Needed 120 times a year: the band that closes a robot base above the slot that its laser scanner has round the front. The base is 560 mm wide with outside corners of R60. The band joins a 1.5 mm steel front cover at two posts, 13 mm wide, which end 235 mm above the floor and 249 mm behind the front face. The slot's ceiling, a 1.9 mm steel sheet with its underside at 235 mm, is screwed to the chassis and gets welded to the band's inside. Nothing of the band may hang below 235 mm, where the scanner looks out, and the cabinet above starts at 293 mm. The scanner's head is 86 mm across, sits on the centre line and ends at 232 mm; a hand that wipes it needs 20 mm of room over it from the front. The band is painted with the cover and must show no joint.

A strip of DC01, 1.52 mm thick like the cover it joins, can be welded to the posts, ground flush and painted with them. Stitches on the inside join it to the ceiling, which helps to carry it: in the posts alone, a hand that leans down on the front with 100 N would cause 280 MPa, and DC01 yields at that. The ceiling's two screwed tabs, each 60 mm wide, take nearly half of the load, which leaves about 150 MPa in posts and tabs.

It runs from 235 to 289 mm, which leaves 4 mm under the cabinet. The flat blank is 1,004 mm long and is laser cut with its notch, then rolled at two corners to R60 outside. No press tool is needed.

The scanner's head ends only 3 mm below the strip's lower edge. A notch in the middle, 120 mm wide at its foot, 86 mm at its head and 20 mm high, raises the edge to 255 mm. That gives 23 mm over the head. Above the notch 34 mm of the strip's height remain, so it stays one piece across the front.

The model, in CadQuery:

```python
"""Front brow. The origin is on the floor under the middle of the base; the front face lies at x = -400, and z points up."""

import cadquery as cq

SKIN = 1.52
HALF_LENGTH, HALF_WIDTH, CORNER = 400, 280, 60
CORNER_X, CORNER_Y = HALF_LENGTH - CORNER, HALF_WIDTH - CORNER
COVER_TOP = 289
COVER_SEAM = -151
SLOT_TOP = 235
NOTCH_FOOT, NOTCH_HEAD, NOTCH_TOP = 60, 43, 255


def brow_sheet():
    """Over the lidar's slot; it stands on the posts at the front cover's ends."""
    inner_x, inner_y = HALF_LENGTH - SKIN, HALF_WIDTH - SKIN
    brow = (
        cq.Workplane("XY", origin=(0, 0, SLOT_TOP))
        .moveTo(COVER_SEAM, -HALF_WIDTH)
        .lineTo(-CORNER_X, -HALF_WIDTH)
        .tangentArcPoint((-HALF_LENGTH, -CORNER_Y), relative=False)
        .lineTo(-HALF_LENGTH, CORNER_Y)
        .tangentArcPoint((-CORNER_X, HALF_WIDTH), relative=False)
        .lineTo(COVER_SEAM, HALF_WIDTH)
        .lineTo(COVER_SEAM, inner_y)
        .lineTo(-CORNER_X, inner_y)
        .tangentArcPoint((-inner_x, CORNER_Y), relative=False)
        .lineTo(-inner_x, -CORNER_Y)
        .tangentArcPoint((-CORNER_X, -inner_y), relative=False)
        .lineTo(COVER_SEAM, -inner_y)
        .close()
        .extrude(COVER_TOP - SLOT_TOP)
    )
    notch = (
        cq.Workplane("YZ", origin=(-HALF_LENGTH, 0, 0))
        .polyline([(-NOTCH_FOOT, SLOT_TOP), (NOTCH_FOOT, SLOT_TOP), (NOTCH_HEAD, NOTCH_TOP), (-NOTCH_HEAD, NOTCH_TOP)])
        .close()
        .extrude(CORNER)
    )
    return brow.cut(notch)


result = brow_sheet()
```
